A joint brake clamps a star between two friction linings. Design the washer that passes the spring's force to one lining and takes that lining's torque to the shaft.

The shaft is 18 mm across, with two flats 17 mm apart. On one side a disc spring, 35.5 mm across, presses with its rim at 338 N. On the other side lies the lining, 30 mm inside and 40 mm outside, with a friction of 0.35. The washer must slide freely along the shaft as the lining wears, and must never turn on it. The nearest fixed part is 25.8 mm from the axis, but the pin that catches the star comes in to 21.8 mm, partly at the washer's height. About 1.5 mm of length is free. It is dry, but hot after a slip. Sixty a year.

The lining puts 338 N x 0.35 x 17.5 mm = 2.1 N m into the washer, and only the shaft's flats can take it. The bore is therefore 18.3 mm with flats 17.3 mm apart, 0.15 mm of play all round, so it slides, and can rock by 3 degrees each way, but cannot turn round.

Under torque the washer bears near the ends of the flats, about 2.5 mm from their middle once the play is taken up, with some 420 N on each of two short edges. Soft sheet would be upset there. I laser-cut the washer from hard spring steel strip, which needs no heat treatment afterwards.

One millimetre is thick enough because the spring's rim, at radius 17.75, presses almost over the middle of the lining, at 17.5; there is hardly any lever to dish it. The outside is 41 mm, so the lining is backed to its edge with 0.5 mm to spare, and the pin stays 1.3 mm clear.

The model, in build123d:

```python
"""Large thrust washer."""

import math
from types import SimpleNamespace
from build123d import *

GLUE = 0.03
LARGE_RING = SimpleNamespace(name="Large", r=75, band=13, skin=2, rim=5, m=5, grip=10, count=12, bolt_r=66.5, key=10, neck=61, port=58, twist=8, pilot=8, lock=(6, 16), lock_z=4.8, lock_angle=90)
CAP_SLANT = 13
GREASE_WALL = 2
SHAFT_END = 9
SHAFT_FLATS = 17
SEAL_W = 4
CAN_END = 9.5
STAR_T = 2.5
STAR_PLAY = 0.15
LINING_T = 0.8
THRUST_T = 1
SHIM_T = 0.5
SPRING_SET = 0.6
ENCODER_W = 2.5
READ_H = 3
READ_GAP = 0.5
PIN_Z = 5
BOARD_T = 1.6
BOARD_LIFT = 15
PLATE_LIFT = 12
HEAVY_PLUG = SimpleNamespace(name="Heavy", size=(10, 21, 8.3), pitch=6.4, pin=2.6, slot=9, amps=30, grams=7)


def joint_size(ring, **sizes):
    """One joint size with its heights along the axis, from the coupling face (z = 0) toward the cap."""
    s = SimpleNamespace(name=ring.name, ring=ring, r=ring.r, m=ring.m, **sizes)
    s.pitch_r = s.gear * 1.27
    s.hub = ring.band + SEAL_W - 1  # the output flange meets the circular spline
    s.race = s.hub + s.spline_w  # the output bearing begins
    s.brim = s.race + s.race_w  # the flexspline's brim begins
    s.can = s.brim + s.brim_t
    s.shoulder = s.can + s.can_t
    s.ledge = s.shoulder + s.ledge_t
    s.stack = s.can + GREASE_WALL + 1 + s.winding
    s.stack_top = s.stack + s.stack_w
    s.rear = s.stack_top + s.winding + 1.5
    s.can_top = s.rear + CAN_END
    s.star = s.can_top + PIN_Z - STAR_T / 2
    s.thrust = s.star - GLUE - LINING_T - THRUST_T
    s.spring = s.thrust - s.disc[1] - (1 - SPRING_SET) * s.disc[2]
    s.shim = s.spring - SHIM_T
    s.board = s.can_top + BOARD_LIFT
    s.encoder = s.board - READ_H - READ_GAP - ENCODER_W
    s.reading = s.board + BOARD_T + READ_H + READ_GAP
    s.plate = s.board + BOARD_T + PLATE_LIFT
    s.top = s.centre + s.crown
    s.parting = s.centre + s.r + 2 - s.r * math.tan(math.radians(CAP_SLANT))  # on the axis
    s.can_r = s.motor_r + 3.5
    s.rotor_seat = s.stack_top + 2 - s.web
    return s


LARGE = joint_size(LARGE_RING, centre=90, branch=86, branch_r=74, blend=8, flange_t=16, crown=84, ribs=(75, 105, 135, 165, 195, 225, 255, 285),
                   gear=32, gear_r=71, split_r=56.5, gear_bolt_r=66, out_bolt_r=50, bolts=12, out_bolts=16, gear_screw=40, out_screw=35, out_grip=8,
                   spline_w=14, race_w=25, brim_t=3, can_t=5, ledge_t=13, gear_grams=2940,
                   motor_r=57.5, gap_r=43.5, rotor_r=36, stack_w=25, winding=6.5, slots=24, web=14, torque=4.3, amps=22, rpm=2100, motor_grams=(920, 367),
                   lead_d=2.4, plug=HEAVY_PLUG, disc=(35.5, 0.7, 1, 338), lining=(15, 20), star_r=25, arms=4, post_r=55, posts=(45, 135, 225, 315), board_r=66, plug_r=52, lead_angle=90,
                   gear_torque=281, rated=281, peak=330, speed=120)
s = LARGE

with BuildPart() as washer:
    with BuildSketch(mode=Mode.PRIVATE) as bore:
        Circle(SHAFT_END + STAR_PLAY)
        Rectangle(3 * SHAFT_END, SHAFT_FLATS + 2 * STAR_PLAY, mode=Mode.INTERSECT)
    with BuildSketch():
        Circle(s.lining[1] + 0.5)
        add(bore.sketch, mode=Mode.SUBTRACT)
    extrude(amount=THRUST_T)

result = washer.part
```
